The outer half of a toy robot's left shoe carries one side of a motorised gear case. Take x outward from the foot's middle plane, y rearward from the ankle, z from the floor. The case has two pegs of about 4 mm: at y 0, z 21.5, ending at x 12.5, and at y −8, z 13.5, ending at x 14.5. The leg's 4 mm trunnion enters the ankle from outside, from x 19.6 in to x 13.0, turns ±8° and may pull up with 35 N. Drive wheels, 24 mm across, turn at y 22.6 out to x 12.3. A 2 mm axle at y −28, z 5 ends at x 15 and carries 10 mm rollers out to x 11.2. The motor's cradle stands up through the top and reaches 11.3 mm ahead of the ankle and behind it. The inner half brings two 2.2 mm screws, and the robot mustn't fall backward when it starts. 200,000 a year, glossy.

One boss does both jobs at the ankle. From inside, a 3.98 mm bore takes the case's peg; from outside, a bore of 4.02 mm and up takes the leg's trunnion. So the leg's pull goes through the same boss that locates the drive. Over about 5.9 mm of bearing, 35 N is 1.5 MPa, low enough for plastic on plastic. A second socket takes the other peg and stops the case from turning.

The shell is black ABS, 1.6 mm thick, with its sole 2 mm above the floor. Wheels, case and rollers come through windows in the sole, and the motor through one in the instep. The roller axle sits in a blind bore, 0.15 mm longer than it needs.

Against falling back, a skid at the heel hangs 1.5 mm above the floor and ends 39 mm behind the ankle. That is 16.5 mm behind the drive axle, so it touches after about 5° of tilt. Two bosses, at toe and heel, take the screws.

The model, in CadQuery:

```python
"""Left foot outer."""

import math
import cadquery as cq

LIMB_WALL = 1.6
SAG = 0.04  # the trunnion's bore lies so far above the bore for the case's peg, against the play that the robot's weight takes up
ANKLE_Z = 21.5
SMALL = dict(pilot=1.75, boss=4.6)
SPIGOT = 1.0  # how far a boss enters its mate
TRUNNION_D = 4
SHOE = [(0.6, -42, 38, 17.6), (3, -44.8, 41, 20.4), (6, -45.6, 41.8, 21.1), (11, -45, 41.6, 20.8), (16, -43, 40.2, 19.8), (21, -38.5, 37.5, 18.1),
        (25, -32, 34, 15.8), (27.3, -24, 28.5, 11.5), (28.4, -14, 20, 6), (28.7, -6, 10, 2.5)]  # z, toe, heel, half width
SOLE_Z, WELT_RISE = 2, 0.5
WELT = [(-52, 12), (-34, 13, 30), (-18, 16.5, 30), (48, 16.5), (48, -2), (-52, -2)]
INSTEP_R, INSTEP_X = 19.2, 17.6
FOOT_SCREWS = [(-40.3, 6), (38, 6.6)]
HEEL_SKID, HEEL_SKID_X = [(35, 2.7), (36.4, 1.5, 1), (39.1, 1.5, 1), (39.8, 2.7)], 4  # it meets the floor when a start or a slope tips the robot back
MODULE = 0.5
PINION_TEETH = 9
WHEEL_TEETH = 36
CENTRES = MODULE * (PINION_TEETH + WHEEL_TEETH) / 2 + 0.05
SHAFT_D = 2
WHEEL_X = 7.3
WHEEL_W = 5
AXLE_Y = 2 * CENTRES
CASE_X = 6.3
ROLLER_D, ROLLER_Y, ROLLER_X, ROLLER_AXLE_L = 10, -28, (2.4, 11.2), 30
LINK_Y, LINK_DROP = -8, 8  # the gear case's second peg, from the ankle: along y, and down
LINK_X = 9.3
LINK_T = 1.5
LINK_PEG_D = 4
PEG_SHOULDER_X, LINK_PEG_X, ANKLE_PEG_X = 9.1, 14.5, 12.5


def box(u0, u1, v0, v1):
    return [(u0, v0), (u1, v0), (u1, v1), (u0, v1)]


def across(x):
    """The plane across the x axis, with y and z as its own axes."""
    return cq.Plane.named("YZ", (x, 0, 0))


def outline_edges(points, plane, grow=0.0):
    """Lines and arcs through points (u, v, corner radius), grown all round."""
    corners = [cq.Vector(p[0], p[1]) for p in points]
    hand = math.copysign(1, sum(a.cross(b).z for a, b in zip(corners, corners[1:] + corners[:1])))
    ends = []
    for k, corner in enumerate(corners):
        come = (corner - corners[k - 1]).normalized()
        go = (corners[(k + 1) % len(corners)] - corner).normalized()
        turn = math.atan2(come.cross(go).z, come.dot(go))
        out = cq.Vector(come.y + go.y, -come.x - go.x).normalized() * hand
        corner = corner + out * (grow / math.cos(turn / 2))
        bulge = math.copysign(1, turn) * hand
        radius = points[k][2] if len(points[k]) > 2 else 0
        if radius:
            radius = max(radius + grow * bulge, 0.1)
            reach = radius * abs(math.tan(turn / 2))
            middle = corner - out * (bulge * radius * (1 / math.cos(turn / 2) - 1))
            ends.append([corner - come * reach, middle, corner + go * reach])
        else:
            ends.append([corner])
    ends = [[plane.toWorldCoords(p) for p in end] for end in ends]
    edges = []
    for end, following in zip(ends, ends[1:] + ends[:1]):
        if len(end) == 3:
            edges.append(cq.Edge.makeThreePointArc(*end))
        edges.append(cq.Edge.makeLine(end[-1], following[0]))
    return edges


def outline(points, plane, grow=0.0):
    return cq.Wire.assembleEdges(outline_edges(points, plane, grow))


def prism(points, root, tip, draft, at):
    """The outline drawn along x from root to tip, narrowing by the draft; it has its size at 'at'."""
    slope = math.tan(math.radians(draft)) * math.copysign(1, tip - root)
    ends = [outline(points, across(x), slope * (at - x)) for x in (root, tip)]
    return cq.Workplane(obj=cq.Solid.makeLoft(ends, True))


def post(centre, d, root, tip, draft=0.7, at=None):
    """A round boss or pin along x from root to tip, narrowing by the draft; d across at the tip, or at 'at'."""
    slope = math.tan(math.radians(draft)) * math.copysign(1, tip - root)
    base = cq.Plane((root, *centre), xDir=(0, 0.6, 0.8), normal=(math.copysign(1, tip - root), 0, 0))
    radii = [d / 2 + slope * ((tip if at is None else at) - x) for x in (root, tip)]
    return cq.Workplane(obj=cq.Solid.makeCone(*radii, abs(tip - root)).moved(cq.Location(base)))


def beyond(plane, w, side=1):
    """All that lies on one side of a plane."""
    return cq.Workplane(plane).workplane(offset=w).rect(600, 600).extrude(300 * side)


def even_marks(steps, count):
    """Where even lengths fall on a run of steps: the number of the step, and the part of it."""
    length, start, i, marks = sum(steps) / count, 0, 0, []
    for k in range(count + 1):
        while i < len(steps) - 1 and start + steps[i] <= k * length:
            start += steps[i]
            i += 1
        marks.append((i, (k * length - start) / steps[i]))
    return marks


def section(row, past, lean):
    """Half of a section: from toe to heel over its widest line, each quarter a superellipse. It starts 'past' behind the parting."""
    z, toe, heel, high = row
    high, fine = high + past, []
    for k in range(241):
        t = k * math.pi / 240
        half, n = (toe, 3.1) if k <= 120 else (heel, 4)
        rise = math.sin(t) ** (2 / n) if 0 < k < 240 else 0
        y = (half - math.copysign(min(lean * high, 0.5 * abs(half)), half) * rise) * abs(math.cos(t)) ** (2 / n)
        fine.append(cq.Vector(high * rise - past, y, z))
    steps = [(b - a).Length for a, b in zip(fine, fine[1:])]
    points = [fine[i] + (fine[i + 1] - fine[i]) * part for i, part in even_marks(steps, 12)]
    ways = [cq.Vector(way, lean, 0).normalized() * (sum(steps) / 12) for way in (1, -1)]
    curve = cq.Edge.makeSpline(points, tangents=ways, parameters=list(range(13)), scale=False)
    return cq.Wire.assembleEdges([curve, cq.Edge.makeLine(points[-1], points[0])])


def faired(rows, wall, count):
    """Rows at even steps on curves through the given ones, set in by the wall (out, if it is negative)."""
    gap = lambda a, b: math.hypot(b[0] - a[0], max(abs(b[i] - a[i]) for i in (1, 2, 3)))
    steps = [gap(a, b) for a, b in zip(rows, rows[1:])]
    rates = [[(v - u) / h for u, v in zip(a, b)] for a, b, h in zip(rows, rows[1:], steps)]
    slopes = [rates[0], *([2 * p * q / (p + q) if p * q > 0 else 0 for p, q in zip(a, b)] for a, b in zip(rates, rates[1:])), rates[-1]]
    fine = []
    for k, h in enumerate(steps):
        for t in (i / round(h * 6) for i in range(round(h * 6))):
            fine.append([(1 + 2 * t) * (1 - t) ** 2 * a + t * (1 - t) ** 2 * h * p + t * t * (3 - 2 * t) * b + t * t * (t - 1) * h * q
                         for a, b, p, q in zip(rows[k], rows[k + 1], slopes[k], slopes[k + 1])])
    fine.append(list(rows[-1]))
    if wall:
        pick, inset = min if wall > 0 else max, []
        for r in fine:
            if fine[0][0] + wall <= r[0] <= fine[-1][0] - wall:
                near = [(q, math.copysign(math.sqrt(abs(wall**2 - (q[0] - r[0]) ** 2)), wall))
                        for q in fine if r[0] - abs(wall) < q[0] <= r[0] + abs(wall)]
                inset.append([r[0], -pick(-q[1] - w for q, w in near), pick(q[2] - w for q, w in near), pick(q[3] - w for q, w in near)])
        fine = inset
    marks = even_marks([gap(a, b) for a, b in zip(fine, fine[1:])], count - 1)
    return [[a + (b - a) * part for a, b in zip(fine[i], fine[i + 1])] for i, part in marks]


def shoe(wall):
    """One half of the sculpted body, lofted through its rows. It reaches a little past its parting plane."""
    lean = math.tan(math.radians(1.5))
    return cq.Workplane(obj=cq.Solid.makeLoft([section(row, 0.6 + 0.15 * wall, lean) for row in faired(SHOE, wall, 22)]))


def over_skin(body, skin, p, lift):
    """The point on the line along x through p that lies by the lift above the body's skin; near the parting if the line passes by."""
    line = cq.Edge.makeLine(cq.Vector(-20, p.y, p.z), cq.Vector(60, p.y, p.z))
    hits = [v.X for v in line.intersect(body).Vertices()]
    if not hits:
        return cq.Vector(lift - 2, p.y, p.z)
    normal = skin.normalAt(cq.Vector(max(hits), p.y, p.z))
    return cq.Vector(max(hits) + lift / max(abs(normal.x), 0.3), p.y, p.z)


def ring(runs):
    """A closed wire of splines, each through its run of points and on to the start of the next."""
    return cq.Wire.assembleEdges([cq.Edge.makeSpline(run + following[:1], parameters=list(range(len(run) + 1)))
                                  for run, following in zip(runs, runs[1:] + runs[:1])])


def field(points, low, high, bevel, step):
    """The outline drawn through a half shell, with a flank that slopes from the body 'low' to the body 'high'.
    With a positive bevel it is wider below, and bounds a raised panel."""
    rings = []
    counts = [max(round(edge.Length() / step), 2) for edge in outline_edges(points, across(0))]
    for body, grow, lift, end in ((low, bevel / 2, -0.2, -8), (high, -bevel / 2, 0.2, 48)):
        skin = max(body.faces().vals(), key=lambda face: face.Area())
        runs = [[edge.positionAt(k / count) for k in range(count)] for edge, count in zip(outline_edges(points, across(0), grow), counts)]
        flat = ring([[cq.Vector(end, p.y, p.z) for p in run] for run in runs])
        draped = ring([[over_skin(body.val(), skin, p, lift) for p in run] for run in runs])
        rings += [flat, draped] if end < 0 else [draped, flat]
    return cq.Workplane(obj=cq.Solid.makeLoft(rings, True))


def above_sole(wall):
    return prism(box(-80, 80, SOLE_Z + wall, 80), -4, 30, 1, at=0)


def foot_form(wall):
    radius, reach = INSTEP_R - wall, INSTEP_X - wall
    profile = [(0, -2), (radius + 0.1, -2), (radius - 0.4, 9, 18 - wall), (radius - 5, reach, 3.5 - wall), (0, reach + 0.4)]  # radius, x, corner radius
    plane = cq.Plane((0, 0, ANKLE_Z), xDir=(0, 0, -1), normal=(0, -1, 0))
    instep = cq.Workplane(plane).newObject([outline(profile, plane)]).toPending().revolve(360, (0, 0), (0, 1))
    return shoe(wall).union(instep.intersect(beyond("XY", 20))).intersect(above_sole(wall))


def foot_skin():
    raised = shoe(-WELT_RISE)
    welt = raised.intersect(field(WELT, shoe(0), raised, 1.0, 2.5))
    return foot_form(0).union(welt.intersect(above_sole(0.7)))


ANKLE = (0, ANKLE_Z)
ANKLE_BOSS_X = 19.6
LINK_EYE = (LINK_Y, ANKLE_Z - LINK_DROP)
ANKLE_WAIST_X = ANKLE_PEG_X + 0.25
ROLLER = (ROLLER_Y, ROLLER_D / 2)


def foot_windows():
    """For the motor, the gear case, the wheels and the rollers."""
    window = lambda y0, y1, z0, z1, x: prism(box(y0, y1, z0, z1), -1, x, 3, at=x)
    return [window(-13.8, 11.8, 30, 45, 11.7), window(-7.8, AXLE_Y + 7.8, 0, 4.2, CASE_X + 0.9), window(AXLE_Y - 9.4, AXLE_Y + 9.4, 0, 4.2, WHEEL_X + WHEEL_W + 0.5),
            window(ROLLER_Y - 5.5, ROLLER_Y + 5.5, 0, 4.2, ROLLER_X[1] + 0.9)]


def make_left_foot_outer():
    """With the sockets for the gear case, the ankle's bearing, the seat of the rollers' axle and the heel's skid."""
    foot = foot_skin().intersect(beyond("YZ", 0)).cut(foot_form(LIMB_WALL))
    for window in foot_windows():
        foot = foot.cut(window)

    # Bosses end inside the wall; behind the parting they stand free
    room = foot_form(0.8).union(beyond("YZ", 0, -1))
    for boss in (post(ANKLE, TRUNNION_D + 2.4, 22, PEG_SHOULDER_X + 0.1),
                 post(LINK_EYE, LINK_PEG_D + 2.6, 22, LINK_X + LINK_T + 0.2),
                 post(ROLLER, SHAFT_D + 2.8, 22, ROLLER_X[1] + 0.2)):
        foot = foot.union(boss.intersect(room))
    foot = foot.union(prism(HEEL_SKID, 0, HEEL_SKID_X, 1, at=0))
    foot = foot.union(post(ANKLE, TRUNNION_D + 3.4, 17, ANKLE_BOSS_X - 0.3))

    trunnion = post((0, ANKLE_Z + SAG), TRUNNION_D + 0.02, 22, 12, 0.6, at=ANKLE_WAIST_X)
    for bore in (post(ANKLE, TRUNNION_D - 0.02, 8, ANKLE_WAIST_X, 0.6),
                 trunnion.intersect(beyond("YZ", ANKLE_WAIST_X)),
                 post(LINK_EYE, LINK_PEG_D + 0.08, 10, LINK_PEG_X + 3, 0.6, at=10),
                 post(ROLLER, SHAFT_D + 0.04, 10, ROLLER_AXLE_L / 2 + 0.15, 0.6)):
        foot = foot.cut(bore)

    # The bosses that take the threads enter the mate by the spigot
    for at in FOOT_SCREWS:
        foot = foot.union(post(at, SMALL["boss"], 22, -SPIGOT, 0.6).intersect(room))
    for at in FOOT_SCREWS:
        foot = foot.cut(post(at, SMALL["pilot"], -SPIGOT - 0.5, -SPIGOT + 10, 0.6, at=-SPIGOT + 2))
    return foot


result = make_left_foot_outer()
```
